Needed 1,500 times a year: the end piece that joins a jack's lifting screw to a pinned load. It also stops the screw turning. Datum: the face that bears on the screw's shoulder.

- Screw: 28 mm shoulder; M20x1.5 stud, 46 mm long, tightened to 100 Nm. The stud has a plain land, 17.6 mm across, from 26 to 38 mm.
- Load: 30 mm pin in a fork 40 mm wide. The cheeks reach 28 mm from the pin towards the screw; the fork's floor is 35 mm beyond the pin. Pin at most 105 mm from the datum.
- Drawn in, the datum face stops against a flat collar, 66 mm across with a 31 mm bore.
- 25 kN push and pull. Up to 84 Nm tries to unscrew the eye, which may come tight at any angle.
- It passes a 75 mm opening.
- Indoors, dusty.

The torque is the awkward load, because a full pull relaxes the stud's clamp. Two M12 holes, 90° apart and 32 mm from the face, take cup-point set screws that bite into the stud's land at any angle. At 40 Nm each presses with 16.7 kN. With an assumed grip of 0.3 they hold 2 x 16.7 x 0.3 x 8.8 = 88 Nm, to be tested.

The eye is turned from C45 bar to 57 mm, a diameter that overlaps the collar's bore well for the stop. Flats are milled to 38 mm for the fork. They start 31 mm before the pin, clear of the cheeks, and the eye ends 30 mm beyond it, short of the floor.

The stud's core hole is 55 mm deep, past the 49 mm of thread. With the pin at 87 mm, 17 mm stays solid between the holes. Pin pressure is 25,000 / (30 x 34) = 25 MPa. Blackening resists rust.

The model, in CadQuery:

```python
"""Rod eye. z = 0 at the face that bears on the screw's shoulder; the pin lies along X."""

import cadquery as cq

STUD_D = 20
STUD_PITCH = 1.5
LAND_AT = 32
GRUB_D = 12
GRUB_ANGLES = (-90, 0)
BREAK = 0.5  # broken edges
EYE_D, EYE_L, EYE_CHAMFER = 57, 117, 1
FLATS, FLATS_L, PIN_D, PIN_AT, PIN_CHAMFER = 38, 61, 30, 87, 2  # for a clevis pin of 30 (ISO 2341)
EYE_TAP_L, EYE_DRILL_L = 49, 55

eye = (
    cq.Workplane("XY")
    .circle(EYE_D / 2)
    .extrude(EYE_L)
    .edges("%CIRCLE")
    .chamfer(EYE_CHAMFER)
    .faces(">Z")
    .workplane()
    .rarray(FLATS + EYE_D, 1, 2, 1)
    .rect(EYE_D, EYE_D)
    .cutBlind(-FLATS_L)
)

for side in (-1, 1):
    flat = cq.Plane(origin=(side * FLATS / 2, 0, PIN_AT), xDir=(0, 1, 0), normal=(side, 0, 0))
    eye = eye.copyWorkplane(cq.Workplane(flat)).cskHole(PIN_D, PIN_D + 2 * PIN_CHAMFER, 90, FLATS)

base = cq.Workplane(cq.Plane(origin=(0, 0, 0), xDir=(0, 1, 0), normal=(0, 0, -1)))
eye = (
    eye.copyWorkplane(base)
    .cskHole(STUD_D, STUD_D + 2 * BREAK, 90, EYE_TAP_L)
    .copyWorkplane(base)
    .hole(STUD_D - STUD_PITCH, EYE_DRILL_L)
)

grub = cq.Workplane("YZ", origin=(0, 0, LAND_AT)).circle(GRUB_D / 2).extrude(EYE_D / 2)
for a in GRUB_ANGLES:
    eye = eye.cut(grub.rotate((0, 0, 0), (0, 0, 1), a))

result = eye
```
